A load deck rolls along two welded I-rails on a carrier. This part is the upright between a rail's flanges.

Datum: the flanges' centre line across, and the rail's middle along it.
- Both flanges are 80 x 20 mm and 3,720 mm long.
- Rollers on the upper flange press with up to 16 kN each, on the centre line.
- 89 mm guide rollers run between the flanges on the inner side and need 3 mm of height play; they come to within 5 mm of this part. Side rollers run on this part's inner face, which must lie 3 mm outside the centre line.
- Hooks on the outer side come to within 21 mm of the centre line.
- A stop block is held by two M16 screws at -1,254 and -1,210 mm, at mid-height. The deck can push on it with 36 kN.
- 24 are needed a year, for indoor use.

This plate sets the height of the guide rollers' channel: 89 + 3 = 92 mm. I have it laser-cut from S355, because the cut edges then hold that height along the full 3,720 mm without milling, and the flanges are simply welded against them. On the inner side the fillets' legs may measure 5 mm at most, to stay clear of the guide rollers.

The inner face is given, so thickness can only grow outward, to 18 mm at most before the hooks. I choose 15 mm. The web's middle then lies 10.5 mm off the rollers' line, and a 16 kN roller bends it as well as pressing on it. If only 40 mm of length helps, that is 168,000 / 1,500 + 16,000 / 600 = 139 MPa, well within S355.

The stop block's M16 threads go right through the plate. At 15 mm they have over seven turns, so no nuts stand in the hooks' way on the far side.

The model, in FreeCAD:

```python
"""Rail web. The origin lies in the plate's middle, 10.5 outside the flanges' centre line; x runs along the rail, y up and z across."""

import FreeCAD as App
import Part
from FreeCAD import Vector

RAIL_Y0 = -1850
RAIL_Y1 = 1870
RAIL_WEB = (15, 92)
STOP = (40, 90, 70)
STOP_SCREWS = [(0, -22), (0, 22)]
BOGIE_YS = (-1502.5, 1200)
GUIDE_Y = 370
GUIDE_D = 89
STOP_Y = BOGIE_YS[0] + GUIDE_Y - (GUIDE_D + STOP[1]) / 2  # at home the front guide rollers meet a block on each rail


def drill(shape, d, spots):
    """Holes square to the plate, right through."""
    holes = [Part.makeCylinder(d / 2, 2 * RAIL_WEB[0], Vector(x, y, -RAIL_WEB[0])) for x, y in spots]
    return shape.cut(holes)


def make_rail_web():
    middle = (RAIL_Y0 + RAIL_Y1) / 2
    length = RAIL_Y1 - RAIL_Y0
    thickness, height = RAIL_WEB
    web = Part.makeBox(length, height, thickness, Vector(-length / 2, -height / 2, -thickness / 2))
    return drill(web, 16, [(STOP_Y + dy - middle, 0) for _, dy in STOP_SCREWS])


result = make_rail_web()
Part.show(result)
```
